- Purpose: lock cord and cores to the hard front of a mains connector, and back the closure behind its contacts.
- From the connector's face: a hard skirt, 29 x 20 mm outside and 26 x 17 mm inside, runs from 28.5 to 36.5 mm. Its top and bottom walls have windows from 28.5 to 33.5 mm, 20 mm wide, with a 4 mm tooth in the middle of each.
- The closure's back is at 31 mm, with fins up to 39 mm. Inlet pins can push it back with about 90 N.
- Three 3.8 mm cores leave it and draw together by 45 mm; the 10.5 mm jacket starts at 50 mm.
- A soft PVC grip follows, fusing to the jacket alone. Its outside is 22.5 x 15.5 mm at 49.5 mm and 24.5 x 22 mm at 60 mm; it needs about 1.5 mm of wall.
- Cord pull: 137 N.
- About 115 °C expected at the crimps, 1 mm in front of the closure.
- 250 V, self-extinguishing. Quantity: 100,000 a year.

Only a plastic moulded in place can fill round three curving cores. I use a rigid, heat-stabilised PP V0, which softens at 150 °C. The expected 115 °C leaves a margin that a heat test must confirm.

The PP fills the skirt, backs the closure and flows into both windows. Beside the teeth it bears on 2 x 16 x 1.4 = 45 mm² of the skirt's walls, so a 137 N pull gives 3 MPa.

Past the skirt the body drops from 28.5 x 19.5 mm to a slim neck of 15 x 12.5 mm, which leaves the soft grip a 1.5 mm wall at its waist. From 57 to 61.5 mm it swells again to 18.5 x 16.5 mm. That flange offers the grip a step of about 117 mm², or 1.2 MPa at full pull.

It covers the jacket for nearly 12 mm and shrinks on to it, which steadies the cores. The sides lean in by 1 degree from a parting at mid-height.

The part in CadQuery (millimetres):

```python
"""Connector inner mould."""

from math import cos, radians, sin, tan
import cadquery as cq

POLE_X, POLE_Z = 6.5, 4  # IEC 60320 C19 to C22: line and neutral 13 apart, earth 8 off
DRAFT, SOFT_DRAFT = 0.5, 1  # degrees, on the hard mouldings and on the overmoulds
SNUG = 0.1
LEAD_IN = 0.4  # chamfer
CORD_D = 10.5  # sold as +-0.5
CORE_D, LAY_R = 3.8, 2.2  # the cores are sold as +-0.2
LAY_ANGLE = {"earth": 90, "line": 210, "neutral": 330}  # seen from the plug's face
SKIRT_H, SKIRT_WALL = 20, 1.5
FIN_T = 1.6  # fins reach into the inner moulds and even their walls. Each: x, z, height, y of its end
NOSE_END, NOSE_SKIRT_END = 28.5, 36.5
FOLD_X = -3
CORE_X = FOLD_X - 0.5  # x from the pin's axis: each contact is a strip folded to a U about FOLD_X, and the conductor lies on the fold's floor
CAP_T = 2.5
CAP_BACK, CAP_EDGE = NOSE_END + CAP_T, (SKIRT_H - SNUG) / 2 - SKIRT_WALL
BARB_W, BARB_H, BARB_LAND = 4, 0.5, 0.5
TOOTH_R = 2  # rounds the tooth and the window's ends into the bar that bends over the barb
CAP_FINS = [(-9, 3.5, 7, 39), (3.6, 4, 6, 39), (8.7, -1.8, 10, 39), (-3.2, -3.5, 6.5, 36)]
CONTACT_AT = {"earth": (0, POLE_Z), "line": (POLE_X, -POLE_Z), "neutral": (-POLE_X, -POLE_Z)}  # x, z
CRIMP_AT = {pole: (x + CORE_X, z) for pole, (x, z) in CONTACT_AT.items()}
GRIP_R = 4
CONNECTOR = dict(
    straight=89,
    inner=[(NOSE_SKIRT_END, 28.5, 19.5), (39, 28.5, 19.5), (43.5, 15, 12.5), (56.5, 15, 12.5), (57, 18.5, 16.5), (61.5, 18.5, 16.5),
           (62, 8.5, 8.5)],
    skirt_w=29, skirt_r=4, window=(20, 2 * CAP_T),
    terminals=CRIMP_AT, lay={pole: 180 - angle for pole, angle in LAY_ANGLE.items()},
    fan=CAP_BACK, laid=45, jacket=50)


def across(y, x=0, z=0):
    """The plane across an end at y; its normal points to the face."""
    return cq.Workplane("XZ", origin=(x, y, z))


def skirt_block(end, y, inset, length, taper):
    """A block with the skirt's outline, inset at y, that runs from there towards the face."""
    section = (
        cq.Sketch()
        .rect(end["skirt_w"] - 2 * inset, SKIRT_H - 2 * inset)
        .vertices()
        .fillet(end["skirt_r"] - inset)
    )
    return across(y).placeSketch(section).extrude(length, taper=taper)


def skirt_filling(end):
    """The melt inside the skirt, behind the cap and in the windows."""
    slope = tan(radians(DRAFT))
    length = NOSE_SKIRT_END - NOSE_END
    rim_inset = SKIRT_WALL - length * slope
    room = skirt_block(end, NOSE_SKIRT_END, rim_inset, NOSE_SKIRT_END - CAP_BACK, DRAFT)
    mouth = skirt_block(end, NOSE_SKIRT_END, rim_inset - LEAD_IN, 2 * LEAD_IN, 45 + DRAFT / 2)

    skirt = skirt_block(end, NOSE_SKIRT_END, length * slope, length, -DRAFT)
    cap = skirt_block(end, CAP_BACK, SKIRT_WALL - CAP_T * slope, CAP_T, DRAFT)
    # a tooth stays in each window
    tooth = cq.Workplane(origin=(0, CAP_BACK + SNUG + CAP_T / 2, 0)).box(BARB_W, CAP_T, 3 * SKIRT_H)
    windows = (
        cq.Workplane(origin=(0, CAP_BACK, 0))
        .box(*end["window"], 2 * SKIRT_H)
        .cut(tooth)
        .edges("|Z and >Y")
        .fillet(TOOTH_R)
        .intersect(skirt)
        .cut(cap)
    )
    return room.union(mouth).union(windows)


def soft_section(width, height, radius):
    """A rounded rectangle whose sides lean in from the parting at mid-height."""
    top = width / 2 - height / 2 * tan(radians(SOFT_DRAFT))
    return (
        cq.Sketch()
        .polygon([(width / 2, 0), (top, height / 2), (-top, height / 2), (-width / 2, 0),
                  (-top, -height / 2), (top, -height / 2), (width / 2, 0)])
        .vertices(">Y or <Y")
        .fillet(radius)
    )


def inner_outside(end):
    sections = [
        soft_section(width, height, GRIP_R).moved(cq.Location(cq.Vector(0, 0, -y)))
        for y, width, height in end["inner"]
    ]
    return cq.Workplane("XZ").placeSketch(*sections).loft(ruled=True)


def barbs():
    """The cap's barbs. No melt gets behind them."""
    top = CAP_EDGE + BARB_H
    return (
        cq.Workplane("YZ")
        .polyline([(NOSE_END, -CAP_EDGE), (NOSE_END, CAP_EDGE), (CAP_BACK - BARB_LAND, top), (CAP_BACK + SNUG, top),
                   (CAP_BACK + SNUG, -top), (CAP_BACK - BARB_LAND, -top)])
        .close()
        .extrude(BARB_W / 2, both=True)
    )


def in_lay(angle):
    return LAY_R * cos(radians(angle)), LAY_R * sin(radians(angle))


def fanned_cores(end):
    # no melt gets between the cores where they close up
    cores = across(end["jacket"]).circle(LAY_R).extrude(end["jacket"] - end["laid"] + CORE_D)
    third = (end["laid"] - end["fan"]) / 3
    for pole, (x, z) in end["terminals"].items():
        laid_x, laid_z = in_lay(end["lay"][pole])
        way = cq.Workplane("XY").bezier([
            (x, end["fan"], z),
            (x, end["fan"] + third, z),
            (laid_x, end["laid"] - third, laid_z),
            (laid_x, end["laid"], laid_z),
        ])
        fanned = across(end["fan"], x, z).circle(CORE_D / 2).sweep(way)
        laid = across(end["jacket"], laid_x, laid_z).circle(CORE_D / 2).extrude(end["jacket"] - end["laid"])
        cores = cores.union(fanned.union(laid))
    return cores


def make_jacket(end):
    return across(end["straight"]).circle(CORD_D / 2).extrude(end["straight"] - end["jacket"])


moulding = inner_outside(CONNECTOR).union(skirt_filling(CONNECTOR)).cut(barbs())

for x, z, height, fin_end in CAP_FINS:
    fin = (
        cq.Workplane("ZX", origin=(x, CAP_BACK, z))
        .slot2D(height, FIN_T)
        .extrude(fin_end - CAP_BACK, taper=DRAFT)
    )
    moulding = moulding.cut(fin)

result = moulding.cut(fanned_cores(CONNECTOR).union(make_jacket(CONNECTOR)))
```
